- Carries monitor, speaker bar and camera arm on a robot's head, and lets people lean the screen 10° back and 4° forward by hand.
- Datum: the tilt axis; mm.
- The head block is 92 wide, with a 1.6 friction washer on each side. On each side an M6 screw sits on the axis and another 44 behind it; spring washers press with 210 N.
- Monitor: VESA 75 face, M4, upright plane 39 ahead, centre 106.5 below.
- Speaker bar: same plane, M4 at ±32 across, 64 above.
- Camera arm: on the rear of that plane, M5 threads at ±10 across, 3 and 39 above.
- Loads: about 45 N hung 65 ahead; a 50 N push at the screen's edge, 215 from the middle.
- Indoors, visible from behind.
- 40 yearly.

One folded sheet joins all these faces: a web for the hung units and two cheeks astride the block. It is 2 mm steel, laser-cut and bent twice, with 95.2 mm between the cheeks, the block's width plus both washers.

A push at the screen's edge twists the bracket with 50 × 215 = 10.8 N·m. The cheeks, about 97 mm apart, take this as some 110 N of push and pull in their own planes, where thin sheet is stiff.

The web is 232 mm high and reaches 12 mm past the lowest monitor screws and the speaker's screws. The cheeks are deep only near the axis and taper to narrow flanges above and below.

Each cheek has a 6.2 mm pivot hole and a curved slot at 44 mm radius. The slot's ends stop the tilt at 10° and 4°, so no separate stop is needed. The camera arm's threads are pressed-in clinch nuts. Windows in web and cheeks save weight. The coating is masked in places.

The model, in CadQuery:

```python
"""Head bracket. The origin is on the tilt axis."""

import math
import cadquery as cq

CLEAR = {3: 3.4, 4: 4.5, 5: 5.5, 6: 6.6, 10: 11}
CLINCH = {3: (4.2, 6.3, 1.5), 4: (5.4, 7.9, 2), 5: (6.4, 8.7, 2), 6: (8.7, 11, 4)}  # hole, body, height
WASHER = {5: (5.3, 10, 1), 6: (6.4, 12, 1.6)}
THIN = 2
SLEEVE_Z1 = 1479
CABLE_GUIDE = (24, 22, 320)
HEAD_BLOCK = (92, 40)
HEAD_BLOCK_LIP = (CABLE_GUIDE[1], 10)
PIVOT_Y = -26
LOCK_Y = 18
PIVOT_Z = SLEEVE_Z1 + HEAD_BLOCK_LIP[1] - HEAD_BLOCK[1] / 2
TILT_BACK, TILT_FORWARD = 10, 4
MONITOR = (452, 303)
MONITOR_TOP = 1514
MONITOR_Z = MONITOR_TOP - MONITOR[1] / 2
WEB_Y, VESA = -65, 75  # VESA MIS-D 75
WEB_WINDOW, WEB_WINDOW_Z = (50, 56), (-6, 62)  # heights over the monitor's middle
CHEEK_WINDOW = [(-22, -118), (16, -22), (-22, -22)]  # from the tilt axis
BAR = (350, 38)
BAR_SCREW_X = 32
BAR_Z = MONITOR_TOP + BAR[1] / 2
CHEEK_X = HEAD_BLOCK[0] / 2 + WASHER[6][2]
ARM_SCREWS = [(x, z) for x in (-10, 10) for z in (1472, 1508)]
VESA_SCREWS = [(x, z) for x in (-VESA / 2, VESA / 2) for z in (-VESA / 2, VESA / 2)]


def channel(x, y, radius):
    """A block from y to the cheeks' front edge, with its two rear edges rounded."""
    return (
        cq.Workplane("XY", origin=(0, y, low))
        .box(2 * x, reach - y, high - low, centered=(True, False, False))
        .edges("|Z and <Y")
        .fillet(radius)
    )


def polar(r, degrees):
    a = math.radians(degrees)
    return (r * math.cos(a), r * math.sin(a))


web, reach, radius = WEB_Y - PIVOT_Y, LOCK_Y - PIVOT_Y + 13, LOCK_Y - PIVOT_Y
low, high = MONITOR_Z - VESA / 2 - 12 - PIVOT_Z, BAR_Z + 12 - PIVOT_Z
side = [(web - 1, low), (web + 18, low), (reach, -22), (reach, 22), (web + 18, high), (web - 1, high)]
play = math.degrees(0.3 / radius)

profile = (
    cq.Workplane("YZ")
    .polyline(side)
    .close()
    .extrude(2 * CHEEK_X, both=True)
    .edges("|X")
    .edges(">>Y[1]")
    .fillet(4)
    .edges("|X")
    .edges(">Y")
    .fillet(12)
)
cheek_window = (
    cq.Workplane("YZ")
    .polyline(CHEEK_WINDOW)
    .close()
    .extrude(2 * CHEEK_X, both=True)
    .edges("|X")
    .fillet(5)
)
pivot_hole = cq.Workplane("YZ").circle(6.2 / 2).extrude(2 * CHEEK_X, both=True)

start, end = play - TILT_FORWARD, TILT_BACK - play
middle = (start + end) / 2
inner, outer = radius - CLEAR[6] / 2, radius + CLEAR[6] / 2
lock_slot = (
    cq.Workplane("YZ")
    .moveTo(*polar(outer, start))
    .threePointArc(polar(outer, middle), polar(outer, end))
    .threePointArc(
        tuple(p + q for p, q in zip(polar(radius, end), polar(CLEAR[6] / 2, end + 90))),
        polar(inner, end),
    )
    .threePointArc(polar(inner, middle), polar(inner, start))
    .threePointArc(
        tuple(p + q for p, q in zip(polar(radius, start), polar(CLEAR[6] / 2, start - 90))),
        polar(outer, start),
    )
    .close()
    .extrude(2 * CHEEK_X, both=True)
)

face = cq.Workplane("XZ", origin=(0, web, 0))
web_windows = (
    face.pushPoints([(0, z + MONITOR_Z - PIVOT_Z) for z in WEB_WINDOW_Z])
    .rect(*WEB_WINDOW)
    .extrude(-THIN)
    .edges("|Y")
    .fillet(8)
)
screws = [(x, z + MONITOR_Z - PIVOT_Z) for x, z in VESA_SCREWS]
screws += [(x, BAR_Z - PIVOT_Z) for x in (-BAR_SCREW_X, BAR_SCREW_X)]

result = (
    channel(CHEEK_X + THIN, web, 2 * THIN)
    .cut(channel(CHEEK_X, web + THIN, THIN))
    .intersect(profile)
    .cut(cheek_window)
    .cut(pivot_hole)
    .cut(lock_slot)
    .cut(face.pushPoints(screws).circle(CLEAR[4] / 2).extrude(-THIN))
    .cut(face.pushPoints([(x, z - PIVOT_Z) for x, z in ARM_SCREWS]).circle(CLINCH[5][0] / 2).extrude(-THIN))
    .cut(web_windows)
)
```
